- Closes an access hole inside a robot's forearm once the screws behind it are in. It keeps fingers and the moving wrist away from the leads.
- The hole is 48 mm across, in an upright wall 80 mm wide. The wall's two upright corners have 14 mm radii, so only its middle 52 mm is flat. Datum: the hole's centre.
- Two M3 threads in the wall, 31 mm above and below the centre.
- The wrist's tail swings past, 10 mm in front of the wall at the closest.
- No load beyond a touch. Dry indoor air, IP30.
- It must come off with a hand tool for service.
- 100 a year.

A flat lid is all this needs, so it is laser cut from 1.5 mm 6061-T6 sheet and painted, with no bends.

The wrist passes 10 mm away. The sheet and a low button head together take about 3 mm, which leaves some 7 mm free. A thicker or dished lid would only use up that gap.

The plate is 51 mm wide, so it overlaps the 48 mm hole by 1.5 mm on each side. It is 72 mm high to reach the two threads, and the 3.4 mm screw holes sit 5 mm from its ends. Two screws on the middle line are enough, as nothing pulls on it. The corners are rounded to 5 mm, so none catches a hand or a lead during service.

The model, in FreeCAD:

```python
"""Shield. Drawn lying down: z = 0 lies on the wall, y points up, and the origin is the hole's centre."""

import FreeCAD as App
import Part
from FreeCAD import Vector

CLEAR = {3: 3.4, 4: 4.5, 5: 5.5, 6: 6.6, 10: 11}


def brick(x, y, z, r):
    """A block between two limits on each axis, its edges along z rounded."""
    height = z[1] - z[0]
    solid = Part.makeBox(x[1] - x[0], y[1] - y[0], height, Vector(x[0], y[0], z[0]))
    return solid.makeFillet(r, [e for e in solid.Edges if e.BoundBox.ZLength > height / 2])


SHIELD_SCREWS = ((0, -31), (0, 31))

# A flat piece on z = 0: its limits, corner radius and thickness
x = (-25.5, 25.5)
y = (-36, 36)
r = 5
thick = 1.5

piece = brick(x, y, (0, thick), r)
for u, v in SHIELD_SCREWS:
    piece = piece.cut(Part.makeCylinder(CLEAR[3] / 2, thick + 2, Vector(u, v, -1)))

result = piece.Solids[0]
Part.show(result)
```
